A small camera aircraft needs a roof over its electronics that also ties its posts together under the battery. Datum: rotor centre, x to the nose, heights from the plate's underside.

- M3 screws into posts at (±64, ±25), (156, ±20) and (-158, ±21); heads of the last pair flush on top.
- Two battery wings lie flat on top and share the screws at (±64, ±25). They carry a 1.5 kg pack.
- The camera, 20 wide, stands 1.7 above the underside and reaches back to x = 149 as it tilts. When level, a block 10 wide on its back, from x = 144 to 151, must rest under the plate as a stop.
- A soft liner, 13.8 × 23.8, comes up at x = -147 with the battery leads.
- Warm air must get out.
- Low mass; 2,000 a year.

The pack's weight goes through the wings into the posts, so this plate mainly holds the post tops in place. A 3 mm sheet of 7075-T6 is enough, routed and pocketed from below to a 1.2 mm skin, with full thickness kept at the rim and round the posts.

The plate is 62 mm wide at most and about 328 long, just enough to reach past the end posts. The nose has a notch 23 mm wide, 1.5 mm clear of the camera on each side. It ends at x = 148: behind the tilting camera's back, but far enough forward to leave 4 mm of plate over the stop block.

The lead slot is 14 × 24 mm, 0.1 mm clear of the liner all round. Twelve 6 mm vents and two lens-shaped windows, about 48 × 11 mm, let air out. Three chevron openings lie along the middle. The tail screws are countersunk from above, the other holes plain.

The part in FreeCAD (millimetres):

```python
"""Top plate. Underside up."""

import math
import FreeCAD as App
import Part
from FreeCAD import Vector

TOP_T = 3
M3_HOLE = 3.2
M3_SINK = 6.8
CORNER_R = 1.2
NOSE_POST, MID_POST, TAIL_POST = (156, 20), (64, 25), (-158, 21)
TOP_EDGE = [(-165, 27, 3), (-70, 31, 60), (70, 31, 60), (160, 26, 3), (163, 16, 2), (156, 11.5, 4), (148, 11.5, 2.5)]
PLATE_SKIN, POCKET_R = 1.2, 3.2
TOP_BAYS = ([[(-138, 25), (-114, 26)], [(-30, 28), (4, 28)], [(111, 25.5), (143, 24)]],
            [[(-112, 8), (-69, 8), (-69, 28), (-112, 26)], [(-59, 10), (-32, 10), (-32, 28), (-59, 28)], [(6, 10), (59, 10), (59, 28), (6, 28)], [(69, 8), (109, 8), (109, 26.5), (69, 28.5)]])
CHEVRON = [(0, 0), (14, 7.5), (30, 7.5), (17, 0), (30, -7.5), (14, -7.5)]
CHEVRONS = [(5, 0), (31, 0), (-32, 180)]  # tip and turn
LENS_L, LENS_W, LENSES = 53, 11, (84, -87)
VENT_D, VENTS = 6, [(74, 24), (89, 23.5), (104, 23), (-102, 21), (-118, 21), (-134, 21)]
TIE_HOLE, TIE_HOLES = 3, [(130, 20), (140, 20), (-146, 17)]
LEAD_SLOT_AT, LEAD_SLOT = -147, (14, 24)
UP = Vector(0, 0, TOP_T)


def pair(x, y):
    return [(x, y), (x, -y)]


def rounded(corners, radius=CORNER_R):
    """A polygon with round corners; a third number gives a corner its own radius."""
    points, arcs = [Vector(c[0], c[1], 0) for c in corners], []
    for k, corner in enumerate(points):
        r = corners[k][2] if len(corners[k]) > 2 else radius
        back, on = ((points[(k + step) % len(points)] - corner).normalize() for step in (-1, 1))
        half = back.getAngle(on) / 2
        arcs.append((corner + back * (r / math.tan(half)),
                     corner + (back + on).normalize() * (r / math.sin(half) - r),
                     corner + on * (r / math.tan(half))))
    edges = []
    for last, arc in zip(arcs[-1:] + arcs, arcs):
        edges += [Part.LineSegment(last[2], arc[0]).toShape(), Part.Arc(*arc).toShape()]
    return Part.Face(Part.Wire(edges))


def both_sides(half, radius=CORNER_R):
    return rounded(half + [(x, -y, *r) for x, y, *r in reversed(half) if y], radius)


MID_POSTS = pair(*MID_POST) + pair(-MID_POST[0], MID_POST[1])


def bays(middle, sides):
    """A plate's pockets at the height of their floor."""
    faces = [both_sides(half, POCKET_R) for half in middle]
    faces += [rounded([(x, side * y, *r) for x, y, *r in corners], POCKET_R) for corners in sides for side in (1, -1)]
    return [face.translated(Vector(0, 0, PLATE_SKIN)) for face in faces]


def lens_window(tip_r=1.5):
    """Two arcs that meet in round tips."""
    rise = LENS_W / 2
    arc_r = ((LENS_L / 2) ** 2 + rise ** 2) / (2 * rise)
    drop = arc_r - rise  # from the long axis to an arc's centre
    tip_x = math.sqrt((arc_r - tip_r) ** 2 - drop ** 2)
    scale = arc_r / (arc_r - tip_r)
    x, y = tip_x * scale, drop * scale - drop
    right_top, left_top = Vector(x, y, 0), Vector(-x, y, 0)
    right_low, left_low = Vector(x, -y, 0), Vector(-x, -y, 0)
    arcs = [Part.Arc(right_low, Vector(tip_x + tip_r, 0, 0), right_top),
            Part.Arc(right_top, Vector(0, rise, 0), left_top),
            Part.Arc(left_top, Vector(-tip_x - tip_r, 0, 0), left_low),
            Part.Arc(left_low, Vector(0, -rise, 0), right_low)]
    return Part.Face(Part.Wire([arc.toShape() for arc in arcs]))


def holes(places, diameter):
    return [Part.makeCylinder(diameter / 2, TOP_T, Vector(x, y, 0)) for x, y in places]


plate = both_sides(TOP_EDGE).extrude(UP)

cuts = [bay.extrude(UP) for bay in bays(*TOP_BAYS)]
for x, turn in CHEVRONS:
    chevron = rounded(CHEVRON).rotated(Vector(0, 0, 0), Vector(0, 0, 1), turn)
    cuts.append(chevron.translated(Vector(x, 0, 0)).extrude(UP))
for x in LENSES:
    cuts.append(lens_window().translated(Vector(x, 0, 0)).extrude(UP))
slot_l, slot_w = LEAD_SLOT
cuts.append(both_sides([(LEAD_SLOT_AT - slot_l / 2, slot_w / 2), (LEAD_SLOT_AT + slot_l / 2, slot_w / 2)], 2).extrude(UP))
plate = plate.cut(cuts)

drills = holes([p for vent in VENTS for p in pair(*vent)], VENT_D)
drills += holes([p for hole in TIE_HOLES for p in pair(*hole)], TIE_HOLE)
drills += holes(MID_POSTS + pair(*NOSE_POST), M3_HOLE)
for x, y in pair(*TAIL_POST):
    sink = Part.makeCone(M3_SINK / 2, M3_HOLE / 2, (M3_SINK - M3_HOLE) / 2, Vector(x, y, 0))
    drills.append(Part.makeCylinder(M3_HOLE / 2, TOP_T, Vector(x, y, 0)).fuse(sink))
plate = plate.cut(drills)

result = plate.removeSplitter()
Part.show(result)
```
